A drummer tightens this nut by hand to clamp a hi-hat clutch on its rod. It has to pull an M6 x 1 bolt with 2,000 N, many times over, with damp hands and no tool.

Take the outer face of the washer as datum. The washer is steel, 12 mm outside and 6.4 mm inside. The bolt's end stands 12.1 mm beyond it when slack and up to 14.1 mm when fully drawn, and it must never bottom. Neighbouring parts reach up to 3.5 mm beyond the washer's face within 30 mm of the bolt's axis, and fingers have to get round the nut. It may stand out 30 mm at most. It is in full view of the audience. Yearly number: 10,000.

At 2,000 N an M6 thread needs about 0.2 x 6 mm x 2,000 N = 2.4 N·m. Wings spanning 46 mm bring that down to some 52 N at each tip, which fingers can give.

Zinc die casting forms the wings in one shot and takes a bright chrome finish. The die parts in the plane of the wings, with 3 degrees of draft round their outline; a slide cores the hole, which is then drilled and tapped. The wings thin from 5.4 mm at the middle to 3.6 mm at the tips and run into the hub with large radii.

A plain neck, 10 mm across and 8 mm long, holds the wings clear of the neighbours and leaves room for fingers. It bears on about 46 mm² of washer, or 43 MPa. The thread is 18.5 mm deep in a 21 mm blind hole, so the bolt's tip always has over 4 mm of thread left. Overall length is 25 mm.

The model, in CadQuery:

```python
"""Wing nut."""

import cadquery as cq

CLAMP_D = 6
CLAMP_PITCH = 1
WING_SPAN, WING_L, WING_HUB_R, WING_T, WING_TIP = 46, 25, 5.8, (5.4, 3.6), (10, 20.5)
WING_NECK_D, WING_NECK_L, WING_THREAD_L, WING_HOLE_L = 10, 8, 18.5, 21  # tapped over four pitches past the bolt's tip


def rounded(corners):
    """A face from corners (x, y, radius)."""
    points = [c[:2] for c in corners]
    face = cq.Sketch().polygon(points + points[:1])
    for x, y, r in corners:
        if r:
            face = face.vertices(cq.selectors.NearestToPointSelector((x, y, 0))).fillet(r).reset()
    return face


drilled = True

tip = WING_SPAN / 2
outline = [(x * tip, y * WING_T[abs(x)] / 2) for x, y in ((1, 1), (0, 1), (-1, 1), (-1, -1), (0, -1), (1, -1))]
section = (
    cq.Sketch()
    .polygon(outline + outline[:1])
    .circle(WING_HUB_R)
    .clean()
    .vertices(cq.selectors.BoxSelector((-tip / 2, -tip, -1), (tip / 2, tip, 1)))
    .fillet(8)
    .reset()
)
right = [(WING_HUB_R, WING_NECK_L + 0.1, 10), (tip - 0.1, WING_TIP[0], 2.5), (tip - 0.1, WING_TIP[1], 3.5), (WING_HUB_R - 2, WING_L - 0.1, 10)]
profile = rounded(right + [(-x, z, r) for x, z, r in right[::-1]])

# one half of the wings, with drafted sides and a rounded rim, then its mirror image
nut = (
    cq.Workplane("XY", origin=(0, 0, WING_NECK_L))
    .placeSketch(section)
    .extrude(WING_L - WING_NECK_L)
    .intersect(cq.Workplane("XZ").placeSketch(profile).extrude(WING_HUB_R + 1, taper=3))
)
nut = (
    nut.edges()
    .filter(lambda e: e.BoundingBox().ymax < -1 and e.BoundingBox().zlen < 8)
    .fillet(0.9)
    .mirror("XZ", union=True)
)

nut = nut.union(cq.Workplane("XY").circle(WING_NECK_D / 2).extrude(WING_NECK_L + 2))
if drilled:
    nut = nut.cut(cq.Workplane("XY").circle(CLAMP_D / 2).extrude(WING_THREAD_L))
    nut = nut.cut(cq.Workplane("XY").circle((CLAMP_D - CLAMP_PITCH) / 2).extrude(WING_HOLE_L))

result = nut
```
